At floor level, one member ties the two rear posts of an 800 mm wide switchgear cell together and anchors the cell's back edge to an old substation floor. Measured from the cell's centre line, back and floor: the posts' rear walls are 2 mm thick and have 4.9 mm holes at 311, 346 and 381 mm to each side, 15 and 85 mm up; the side rails' inner faces are at 396 mm, and the posts are notched up to 102 mm high and the rails' flanges to 39 mm deep to let the member pass. Two M12 floor anchors stand 245 mm to each side and 22 mm from the back, a back cover may be fixed at 0 and ±280 mm, 85 mm up, the load is at most half of 450 kg, or 2.2 kN, and 400 a year go into unpainted frames.

The sill is a channel, laser cut and folded from 2 mm galvanised sheet. Riveting leaves the zinc whole, so the frame needs no paint.

- **Length:** 790 mm leaves 1 mm to the side rail at each end. The posts and rails are notched, so the channel keeps plain, straight ends.
- **Height:** the 100 mm web takes both rows of rivet holes, 70 mm apart. That depth keeps the posts square to the sill. Each end has six holes.
- **Lower flange:** it lies on the floor and has two 13 mm holes for the anchors, 20 mm from the web's outer face. With a flange 35 mm wide, a 24 mm washer sits flat, clear of the bend and 3 mm inside the edge.
- **Back cover:** three 7 mm square holes in the web take its fixings.

CAD program (build123d, mm):

```python
"""Rear sill."""

from math import atan2, cos, degrees, radians, sin
from build123d import *

def polar(radius, angle, centre=(0, 0)):
    return centre[0] + radius * cos(radians(angle)), centre[1] + radius * sin(radians(angle))


def heading(a, b):
    return degrees(atan2(b[1] - a[1], b[0] - a[0]))


def row(count, pitch, middle=0):
    return [middle + (k - (count - 1) / 2) * pitch for k in range(count)]


def grid(us, vs):
    return [(u, v) for u in us for v in vs]


def both(*values):
    return [side * v for v in values for side in SIDES]


WIDTH = 800
HALF = WIDTH / 2
SIDES = (-1, 1)
T = 2  # body sheet, and its inner bend radius
RIVET_HOLE = 4.9
CLEAR = {4: 4.5, 5: 5.5, 6: 6.6, 8: 9, 10: 11, 12: 13}
RAIL_H = 100
CROSS_FLANGE = 35
RAIL_ROW = 35  # rivet rows above and below a rail's middle
CROSS_HALF = HALF - 5
CROSS_RIVETS_X = (381, 346, 311)
ANCHOR_X = 245  # M12
CUT = Mode.SUBTRACT


def at_x(x):
    """Sketch plane for (y, z)."""
    return Plane.YZ.offset(x)


def at_y(y):
    """Sketch plane for (x, z)."""
    return Plane.XZ.offset(-y)


def at_z(z):
    """Sketch plane for (x, y)."""
    return Plane.XY.offset(z)


def onward(plane):
    """Features run from their plane along the positive axis."""
    return Vector(*map(abs, plane.z_dir))


def outline(plane, corners):
    """A closed outline through corners (u, v), or (u, v, radius) where they are rounded; a negative radius is a chamfer."""
    with BuildSketch(plane) as sketch:
        Polygon(*[c[:2] for c in corners], align=None)
        for corner in corners:
            if len(corner) == 3:
                (fillet if corner[2] > 0 else chamfer)(sketch.vertices().sort_by_distance((*corner[:2], 0))[0], abs(corner[2]))
    return sketch.sketch


def folded(path, t=T, radius=None):
    """Corners of the section of a folded strip, whose metal lies to the left of the path."""
    radius = radius or t
    ways = [heading(a, b) for a, b in zip(path, path[1:])]
    face, back = [path[0]], [polar(t, ways[0] + 90, path[0])]
    for corner, before, after in zip(path[1:], ways, ways[1:]):
        turn = (after - before + 180) % 360 - 180
        face.append((*corner, radius + t * (turn > 0)))
        back.append((*polar(t / cos(radians(turn / 2)), before + turn / 2 + 90, corner), radius + t * (turn < 0)))
    return [*face, path[-1], polar(t, ways[-1] + 90, path[-1]), *reversed(back)]


def prism(plane, corners, length, mode=Mode.ADD):
    extrude(outline(plane, corners), length, dir=onward(plane), mode=mode)


def prism_across(corners, half, mode=Mode.ADD):
    """A section in (y, z) from x = -half to half."""
    prism(at_x(-half), corners, 2 * half, mode)


def rounds(plane, spots, d, length, mode=Mode.ADD):
    with BuildSketch(plane) as sketch:
        with Locations(*spots):
            Circle(d / 2)
    extrude(sketch.sketch, length, dir=onward(plane), mode=mode)


def holes(plane, spots, d, depth=T):
    rounds(plane, spots, d, depth, CUT)


def pads(plane, spots, wide, high, length, corner=0, mode=Mode.ADD):
    with BuildSketch(plane) as sketch:
        with Locations(*spots):
            RectangleRounded(wide, high, corner) if corner else Rectangle(wide, high)
    extrude(sketch.sketch, length, dir=onward(plane), mode=mode)


def windows(plane, spots, wide, high, depth=T, corner=0):
    pads(plane, spots, wide, high, depth, corner, CUT)


def cross_rail(lower_flange=CROSS_FLANGE):
    """Origin: the middle of the web's outer face; the flanges point to +y."""
    half = RAIL_H / 2
    prism_across(folded([(CROSS_FLANGE, half), (0, half), (0, -half), (lower_flange, -half)]), CROSS_HALF)
    holes(at_y(0), grid(both(*CROSS_RIVETS_X), both(RAIL_ROW)), RIVET_HOLE)


with BuildPart() as sill:
    cross_rail()
    windows(at_y(0), grid(row(3, 280), [RAIL_ROW]), 7, 7)
    holes(at_z(-RAIL_H / 2), grid(both(ANCHOR_X), [20]), CLEAR[12])

result = sill.part
```
